In a robot's wrist, a capsule slip ring turns with the last axis. Its 3 mm plastic stub must be kept from turning. This part holds the stub.

Datum: the rear face of a fixed round circuit board, with the drive's axis through its centre.

- The board is held by three M2.5 screws on a 39 mm circle, at 90°, 210° and 330°. Longer screws may be used.
- A ring 25 mm across turns on the axis and stands 3 mm behind the board.
- The stub comes out on the axis and ends 6.5 mm behind the board. It will be bonded.
- Motor, brake and encoder leads leave between 0° and 45° and must stay free.
- Load: only the slip ring's slight drag. Closed housing, up to about 70 °C.
- 120 a year.

Almost no force acts here, so the job is to bridge a turning ring in very little depth. Two of the board's own screws, at 210° and 330°, carry the stay. That leaves the side with the leads open and needs no new holes.

Two arms, 6 mm wide and 2 thick, meet at a 9 mm disc on the axis. Feet 7 mm across and 6 high lift them over the ring: the arms' near side is 4 mm behind the board, 1 mm clear of the ring, and the feet pass it by 3.5 mm. The stub goes through a 3.2 mm hole and shows 0.5 mm behind, which leaves room for a drop of adhesive.

It is printed in solid ABS, which keeps its shape at 70 °C. The flat side lies on the bed and the feet grow upward, so no supports are needed. A mould for 120 such pieces a year would make no sense.

The model, in build123d:

```python
"""Slip ring stay. Bridges the turning ring between two of the board's screws, whose heads bear on z = 0; the board's rear face is at z = 6."""

import math
from dataclasses import dataclass
from build123d import *

UP = (Align.CENTER, Align.CENTER, Align.MIN)
CLEAR = {2.5: 2.9, 3: 3.4, 4: 4.5, 5: 5.5, 6: 6.6, 8: 9, 10: 11}
EIGHT_ANGLES = [22.5 + 45 * k for k in range(8)]
READER_ANGLES = (90, 210, 330)
READER_FOOT, READER_T, ENCODER_H = 4.5, 1.5, 9
WAVE_GAP, BEARING_LIP = 0.5, 1
SPIGOT_H = 1.2
TEETH_SUNK = 2.7


@dataclass(frozen=True)
class Drive:
    """One size of joint drive. z runs toward the output, from the face on which the gear is screwed down"""

    size: int
    gear_d: float  # strain wave gear, hat type, with its crossed roller bearing
    ring_h: float
    gear_h: float
    out_d: float
    teeth_d: float
    wave_h: float
    gear_pcd: float
    gear_n: int
    out_pcd: float
    out_n: int  # screws from a link into the gear
    dowel_angle: float
    screw: float
    gear_screw: float  # length
    flange_t: float
    motor_d: float  # frameless motor
    stack: float
    motor_h: float
    gap_d: float
    rotor_bore: float
    bearing: tuple  # bore, outside, width
    shaft_d: float
    shaft_bore: float
    tube_d: float
    tube_bearing: tuple  # in the motor shaft's rear end, beside the encoder
    seal: tuple  # outside, width
    case_d: float
    case_t: float
    brake_d: float
    brake_h: float
    small_pcd: float  # brake, encoder and board
    small: float
    lead: tuple  # radius and size of the way for the motor's three leads, and a lead's size
    board_d: float
    notch: float  # its depth

    adapter_t = 3
    stack_top = property(lambda d: -d.adapter_t - 1 - (d.motor_h - d.stack) / 2)
    floor = property(lambda d: -d.adapter_t - 2 - d.motor_h)
    back = property(lambda d: d.floor - d.bearing[2] - WAVE_GAP - BEARING_LIP)
    brake_end = property(lambda d: d.back - d.brake_h)
    reader_end = property(lambda d: d.brake_end - READER_FOOT - READER_T)
    rear = property(lambda d: d.brake_end - ENCODER_H)
    shaft_end = property(lambda d: d.brake_end - 4)
    face = property(lambda d: d.gear_h + d.flange_t)
    teeth_end = property(lambda d: d.gear_h - TEETH_SUNK)
    adapter_d = property(lambda d: d.motor_d + 3)
    adapter_cord = property(lambda d: 1.5 if d.motor_d > 60 else 1)
    flange_d = property(lambda d: d.out_d + 2)
    recess_d = property(lambda d: round(d.teeth_d + 3.5))
    pilot_d = property(lambda d: round(0.7 * d.gear_d))
    boss_d = property(lambda d: d.tube_d + 6)
    tube_bore = property(lambda d: d.tube_bearing[0] - 2)
    out_angles = property(lambda d: sorted(EIGHT_ANGLES + [90 * k for k in range(d.out_n - 8)]))
    seal_floor = property(lambda d: d.gear_h - SPIGOT_H + d.seal[1])
    gear_angles = property(lambda d: [(k + 0.5) * 360 / d.gear_n for k in range(d.gear_n)])


SMALL = Drive(14, gear_d=70, ring_h=16.5, gear_h=23.5, out_d=50, teeth_d=35.6, wave_h=6.5, gear_pcd=64, gear_n=8, out_pcd=44, out_n=8, dowel_angle=90, screw=3, gear_screw=25, flange_t=6,
              motor_d=50, stack=8, motor_h=16, gap_d=35, rotor_bore=26, bearing=(17, 26, 5), shaft_d=15, shaft_bore=11, tube_d=10, tube_bearing=(8, 12, 3.5), seal=(21, 3),
              case_d=55, case_t=3.5, brake_d=46, brake_h=11, small_pcd=39, small=2.5, lead=(20.5, 4, 1.1), board_d=54, notch=4)
SLIP_RING_STUB = (3, 3.5)
STAY_W = 6
STAY_T = 2
STAY_H = 6


def polar(diameter, angles):
    return [(diameter / 2 * math.cos(math.radians(a)), diameter / 2 * math.sin(math.radians(a))) for a in angles]


feet = polar(SMALL.small_pcd, READER_ANGLES[1:])
with BuildPart() as part:
    with BuildSketch():
        Circle(STAY_W * 0.75)
        for x, y in feet:
            SlotCenterPoint((x / 2, y / 2), (x, y), STAY_W)
    extrude(amount=STAY_T)
    Hole((SLIP_RING_STUB[0] + 0.2) / 2)
    with Locations(*feet):
        Cylinder(STAY_W / 2 + 0.5, STAY_H, align=UP)
        Hole(CLEAR[SMALL.small] / 2)

result = part.part
```
